The work coil of a plasma cleaner is earthed at one point along its winding, and this part makes that connection to the steel base.

- Coil: copper tube, 5 outside. At the tap it runs level, its axis 53.5 above the base's top face. The neighbouring turns lie 15 to either side, centre to centre.
- Base: an M4 stud, 12 along the tube's direction from the tap, with washer and nut above.
- The joint at the coil is permanent and made before the coil goes into the case; the coil is then lowered over the stud.
- Current: radio frequency, about 10 MHz. The path should be short, with little inductance.
- It must not load or bend the coil.
- Yearly need: 300.

At 10 MHz current keeps to the outer 0.02 mm or so of copper, so width matters and thickness hardly does. That calls for a flat strap. It is 12 wide, which leaves 6.5 to the tubes on either side, and 1 mm thick so that it stands by itself yet gives way along the tube before the coil does. Up and down it is the coil that gives way: the foot has only about 8 free between washer and upright, and is several times as stiff. A foot left 0.5 off the base would draw the coil down by most of that as the nut is tightened.

Copper sheet is laser cut and folded once into an L. The upright leg ends in an open fork, 5.2 wide for the 5 mm tube, with its round floor centred on the tube's axis. The fork pushes on from below, and its prongs reach 2 above that axis, which gives solder a long seam. They don't hold the strap, which can still drop off or swing round the tube, so it is soldered with its foot bolted down: the coil stands in its own supports on a flat plate, which has an M4 stud placed as in the base. If the tube bears on the fork's floor, the slot is first filed deeper. The foot then meets the base without pulling on the coil.

The foot has a 4.5 hole, 12 from the upright, and drops over the stud as the coil is lowered. Tap to stud is about 65 mm of strap in all.

The model, in build123d:

```python
"""Tap strap. Earths the coil's tap: the turn is soldered into its fork."""

from build123d import *

X, Y, Z = (1, 0, 0), (0, 1, 0), (0, 0, 1)
NX = (-1, 0, 0)
STANDING = (Align.CENTER, Align.CENTER, Align.MIN)
CLEAR = {3: 3.4, 4: 4.5}
FOOT_H = 18
SHEET_T = 1.5
FLOOR_Z = FOOT_H + SHEET_T
AXIS_Y, AXIS_Z = -38, 161  # the chamber's axis
COIL_X = 20
COIL_R = 88
COIL_PITCH = 15
COIL_TURNS = 5.75
COIL_TUBE = 5
COIL_L = COIL_PITCH * COIL_TURNS
LEAD_RISE = 10
LEAD_BEND_R = 15
LEAD_HOLE = COIL_TUBE + 0.2
GRID_LEAD = (COIL_X + COIL_L / 2, AXIS_Z + LEAD_RISE + LEAD_BEND_R)
FEEDBACK_TURNS = 1.25
TAP_X = GRID_LEAD[0] - FEEDBACK_TURNS * COIL_PITCH
STRAP_T, STRAP_W = 1, 12
TAP_STUD = (TAP_X, AXIS_Y + 12)


def place(point, way=Z, across=None):
    """Puts a piece's origin at point, its z along way and its x along across."""
    return Location(Plane(origin=point, z_dir=way, x_dir=across or (Y if way in (X, NX) else X)))


def drill(points, way, d, depth):
    with Locations(*[place(p, way) for p in points]):
        Cylinder(d / 2, depth, align=STANDING, mode=Mode.SUBTRACT)


def outline(corners, plane=Plane.XY):
    """A polygon of (u, v) or, for a rounded corner, (u, v, radius)."""
    points = [c[:2] for c in corners]
    if sum(a[0] * b[1] - b[0] * a[1] for a, b in zip(points, points[1:] + points[:1])) < 0:
        points.reverse()
    with BuildSketch(plane) as sketch:
        Polygon(*points, align=None)
        for u, v, radius in (c for c in corners if len(c) == 3):
            fillet(sketch.vertices().sort_by_distance((u, v, 0))[0], radius)
    return sketch.sketch


def folded(corners, t, plane):
    """The section of a sheet folded at right angles, inner radius t. The metal lies to the left of the corners."""
    points = [Vector(*c) for c in corners]
    lefts = [Vector(Z).cross(b - a).normalized() for a, b in zip(points, points[1:])]
    near, far = [corners[0]], [tuple(points[0] + lefts[0] * t)[:2]]
    for point, before, after in zip(points[1:], lefts, lefts[1:]):
        radii = (2 * t, t) if before.cross(after).Z > 0 else (t, 2 * t)
        near.append((point.X, point.Y, radii[0]))
        far.append((*tuple(point + (before + after) * t)[:2], radii[1]))
    return outline([*near, corners[-1], tuple(points[-1] + lefts[-1] * t)[:2], *far[::-1]], plane)


top, reach = AXIS_Z - COIL_R - FLOOR_Z, TAP_STUD[1] - AXIS_Y
with BuildPart() as strap:
    extrude(folded([(-STRAP_T / 2, top + 2), (-STRAP_T / 2, 0), (reach + 7, 0)], STRAP_T, Plane.YZ), STRAP_W / 2, both=True)
    with BuildSketch(Plane.XZ):
        with Locations((0, top + 2)):
            SlotCenterToCenter(4, LEAD_HOLE, rotation=90)
    extrude(amount=STRAP_T, both=True, mode=Mode.SUBTRACT)
    drill([(0, reach, 0)], Z, CLEAR[4], STRAP_T)

result = strap.part
```
